Two things must trip a 20 A breaker: a bimetal on overload and a magnet on a short circuit. This part obeys both and releases the latched lever. Datum: its pivot axis; X toward the load end, Y toward the door, in mm.

- Pivot: two moulded 2.5 mm posts, in a room 14.8 wide.
- Lever: a tooth 1.2 thick and 1.2 high in the middle plane, its underside at Y -22 and its tip at X -0.1. It presses down with about 8 N and must fall after 0.5 of travel toward +X. The lever's shoulder just under the tooth, at X -0.6, stops the part on its way back.
- Bimetal: 9.5 wide, far face at X 10, free end at Y -45. It bends toward +X.
- Magnet: a steel yoke with legs 10.4 apart, from Y -14 to -37.
- Return spring: 4 in diameter, at Y -8, pushing toward -X with 4.7 N.
- A very hot bimetal may swing the part 10°.
- Quantity: 38 per panel, 456,000 yearly.

One steel stamping serves as magnet armature, latch and bimetal follower, so both kinds of fault move the same edge. DC01 is magnetically soft, 1.2 mm thick, and folds in a progressive die. Only the latch edge is case hardened and ground, because hardening the whole part would weaken the magnet's pull.

Two folded ears hang it on the posts. The latch is the lower edge of a slot 22 mm below them, so 0.5 mm of travel takes only 1.3°. The tooth bears at most 0.6 mm from the pivot's line: 8 × 0.6 = 5 N mm tries to open the latch, against 4.7 × 8 = 38 N mm from the spring. A half-sheared pip locates that spring.

Between the yoke's legs the web is 9.9 mm wide. That leaves 0.25 mm a side, small enough for a strong pull, and lets it swing right through after a hot bimetal. At the bottom a hook reaches round the strip and lies 0.1 mm behind it.

The part in build123d (millimetres):

```python
"""Armature. Its pivot axis, the brief's datum, stands here at X 20.1, Y 19; the axes point the same way."""

from itertools import pairwise
from math import radians, tan
from build123d import *

SIDES = (-1, 1)
BLANK_CORNER = 0.7
ROOM_HALF = 7.4
CASE_PLAY = 0.1
WORKS_HALF = ROOM_HALF - 2 * CASE_PLAY
LATCH_Y = -3
LATCH_SLOT = 3.5
LATCH_SLOT_END = 2
ARMATURE_PIVOT = (20.1, 19)
ARMATURE_POST = 2.5
MAGNET_GAP = 0.25
ARMATURE_EYE, ARMATURE_FOLD_YS, ARMATURE_CHEEK, ARMATURE_TAIL, TRIP_GAP = 3.2, (9.3, 14), 2.8, 1.2, 0.1
ARMATURE_HOOK_YS, ARMATURE_HOOK_END, ARMATURE_RELIEF = (-25.8, -21.2), -2, 0.8
YOKE_THICK = 2
YOKE_YS = (-18, 5)
STEEL = 1.2
STRIP_RADIUS = 1.2
BIMETAL_X = 29
BIMETAL_THICK = 1.1
RETURN_Y = 11
RETURN_PIP = 3
RETURN_PIP_HEIGHT = 0.7


def outline(points, plane=Plane.XY):
    with BuildSketch(plane) as sketch:
        Polygon(*points, align=None)
    return sketch.sketch


def round_corners(sketch, radius, sharp):
    fillet([v for v in sketch.vertices() if all(v.distance_to(p) > 0.01 for p in sharp)], radius)


def rounded(points, radius, plane=Plane.XY, sharp=()):
    with BuildSketch(plane) as sketch:
        Polygon(*points, align=None)
        round_corners(sketch, radius, sharp)
    return sketch.sketch


def discs(points, d, plane=Plane.XY):
    with BuildSketch(plane) as sketch:
        with Locations(*points):
            Circle(d / 2)
    return sketch.sketch


def level(z):
    return Plane.XY.offset(z)


def strip(path, thick, radius, plane=Plane.XY):
    """Section of a folded sheet: path is its middle line, radius the inside of every bend."""
    points = [Vector(p) for p in path]
    ways = [(b - a).normalized() for a, b in pairwise(points)]
    lefts = [Vector(-way.Y, way.X) * thick / 2 for way in ways]
    with BuildSketch(plane) as sketch:
        with BuildLine():
            for side in SIDES:
                here = points[0] + lefts[0] * side
                for k, corner in enumerate(points[1:-1]):
                    setback = (radius + thick / 2) * tan(radians(ways[k].get_angle(ways[k + 1])) / 2)
                    start = corner - ways[k] * setback + lefts[k] * side
                    Line(here, start)
                    here = corner + ways[k + 1] * setback + lefts[k + 1] * side
                    TangentArc(start, here, tangent=ways[k])
                Line(here, points[-1] + lefts[-1] * side)
            for k in (0, -1):
                Line(points[k] + lefts[k], points[k] - lefts[k])
        make_face()
    return sketch.sketch


def pierce(sketch, reach=200):
    extrude(sketch, reach, both=True, mode=Mode.SUBTRACT)


HOOK_BACK_X = BIMETAL_X + BIMETAL_THICK + TRIP_GAP + STEEL
LATCH_X, RETURN_X = (ARMATURE_PIVOT[0] + side * STEEL / 2 for side in SIDES)


def tab(x, root, z, end, y0, y1, thick, radius=STRIP_RADIUS):
    """Folded square from a plate whose middle lies at z; the plate is on its side root."""
    with BuildPart() as part:
        extrude(strip([(x + root * (radius + thick), z), (x, z), (x, end)], thick, radius, Plane.XZ.offset(-y0)), y0 - y1)
    return part.part


stock = 0

(x, y), mid, bend, eye = ARMATURE_PIVOT, WORKS_HALF - STEEL / 2, STRIP_RADIUS + STEEL / 2, ARMATURE_EYE
hook, (fold, top), (y0, y1), (low, high) = HOOK_BACK_X - STEEL / 2, ARMATURE_FOLD_YS, YOKE_YS, ARMATURE_HOOK_YS
neck, heel, rim = [(x, y + eye), (x, y - eye)], (x + bend, fold), x + bend + ARMATURE_CHEEK
flat, crook, wide, tail, ledge, lintel = mid - bend, mid - 2 * CASE_PLAY, WORKS_HALF - YOKE_THICK - MAGNET_GAP, ARMATURE_TAIL, LATCH_Y + stock, LATCH_Y + LATCH_SLOT
web = [(low, -tail), (y0, -tail), (y0, -wide), (ledge, -wide), (ledge, LATCH_SLOT_END), (lintel, LATCH_SLOT_END), (lintel, -wide), (y1, -wide), (y1, -flat), (top, -flat),
       (top, flat), (y1, flat), (y1, wide), (y0, wide), (y0, crook - bend), (low, crook - bend)]
with BuildPart() as part:
    extrude(outline(web, Plane.YZ.offset(x)), STEEL / 2, both=True)
    for side in SIDES:
        with BuildSketch(level(side * mid)):
            with Locations(ARMATURE_PIVOT):
                Circle(eye)
            add(rounded([*neck, (x + bend, y - eye), heel, (rim - ARMATURE_RELIEF, fold), (rim, top), (rim, y), (x + bend, y + eye)], BLANK_CORNER, sharp=[*neck, heel]))
        extrude(amount=STEEL / 2, both=True)
        add(tab(x, 1, side * mid, 0, fold, top, STEEL))
    extrude(strip([(x, 0), (x, crook), (hook, crook), (hook, ARMATURE_HOOK_END)], STEEL, STRIP_RADIUS, Plane.XZ.offset(-low)), low - high)
    for face, mode in ((RETURN_X, Mode.ADD), (LATCH_X, Mode.SUBTRACT)):
        extrude(discs([(RETURN_Y, 0)], RETURN_PIP, Plane.YZ.offset(face)), RETURN_PIP_HEIGHT, mode=mode)
    pierce(discs([ARMATURE_PIVOT], ARMATURE_POST + 2 * CASE_PLAY))

result = part.part
```
